This is the pressure tube of a flat air cylinder. An oval piston slides in it, and a cap closes each end.

- Piston section: 51 x 28 mm with round ends; length between its stop faces 27 mm; travel 251 mm.
- Each cap lies flat on the barrel's end and reaches 5 mm into the bore. Its O-ring lies in a groove that begins 1.6 mm from that end, and stands 0.35 mm proud of the bore.
- Piston seal lips stand 0.4 mm proud of the bore.
- Four M6 screws enter each end by 12 mm, on 52 x 30 mm about the axis.
- Stay within the caps' outline, 62 x 40 mm.
- Pressure 10 bar, with cushion peaks near 15 bar.
- Switches outside must sense magnets in the piston.
- -20 to 80 °C; 2,000 a year.

Two caps at 5 mm, 27 mm of piston and 251 mm of travel fix the length at 288 mm. The switches rule out magnetic steel, so I take 6063-T6. The bore is a running surface, and cutting a sealing finish that deep in a slot 28 mm high is hard. I saw the barrel from extruded tube, cold drawn over a plug, and machine only the ends.

The outside is 61 x 39 mm, 0.5 mm inside the caps all round. That leaves 5.5 mm on the wide walls. As a strip simply supported over 51 mm, 15 bar stresses them to about 97 MPa, well under yield.

The four 5 mm screw cores run the full length, so the profile brings them and the shop only taps 15 mm at each end. Corners of R4.5 are concentric with the threads and leave 1.5 mm round them. A 30° lead-in opens the bore by 0.75 mm a side, more than any lip needs, and ends after 1.3 mm, before the O-ring's seat.

The model, in CadQuery:

```python
"""Barrel."""

from math import radians, tan
import cadquery as cq

BORE_W, BORE_H = 51, 28  # oval with the area of a 40 circle, drawn to +0.1/0 and Ra 0.4
OVAL_SPAN = BORE_W - BORE_H  # between the oval's two arc centres
BORE_LEAD, LEAD_ANGLE = 1.3, 30  # lead-in for the seals
BARREL_W, BARREL_H, BARREL_R, BARREL_L = 61, 39, 4.5, 288
BARREL_TAP_DEPTH = 15
SCREW_SPAN_W, SCREW_SPAN_H = 52, 30
M6 = 6
M6_CORE = 5
M6_SINK = 6.6
EDGE = 0.3
LEAD_SLOPE = tan(radians(LEAD_ANGLE))
SCREW_SPOTS = [(u * SCREW_SPAN_W / 2, v * SCREW_SPAN_H / 2) for u, v in ((1, 1), (-1, 1), (-1, -1), (1, -1))]

barrel = (
    cq.Workplane("XY")
    .box(BARREL_W, BARREL_H, BARREL_L, centered=(True, True, False))
    .edges("|Z")
    .fillet(BARREL_R)
    .faces("|Z")
    .edges()
    .chamfer(EDGE)
)
barrel = barrel.cut(cq.Workplane("XY").slot2D(BORE_W, BORE_H).extrude(BARREL_L))
barrel = barrel.cut(cq.Workplane("XY").pushPoints(SCREW_SPOTS).circle(M6_CORE / 2).extrude(BARREL_L))

lead_h = BORE_H + 2 * BORE_LEAD * LEAD_SLOPE
for z, outward in ((BARREL_L, 1), (0, -1)):
    end = cq.Plane(origin=(0, 0, z), xDir=(1, 0, 0), normal=(0, 0, outward))
    inward = cq.Plane(origin=(0, 0, z), xDir=(1, 0, 0), normal=(0, 0, -outward))
    lead = cq.Workplane(inward).slot2D(OVAL_SPAN + lead_h, lead_h).extrude(2 * BORE_LEAD, taper=LEAD_ANGLE)
    barrel = (
        barrel.cut(lead)
        .copyWorkplane(cq.Workplane(end))
        .pushPoints(SCREW_SPOTS)
        .cskHole(M6, M6_SINK, 90, depth=BARREL_TAP_DEPTH)
    )

result = barrel
```
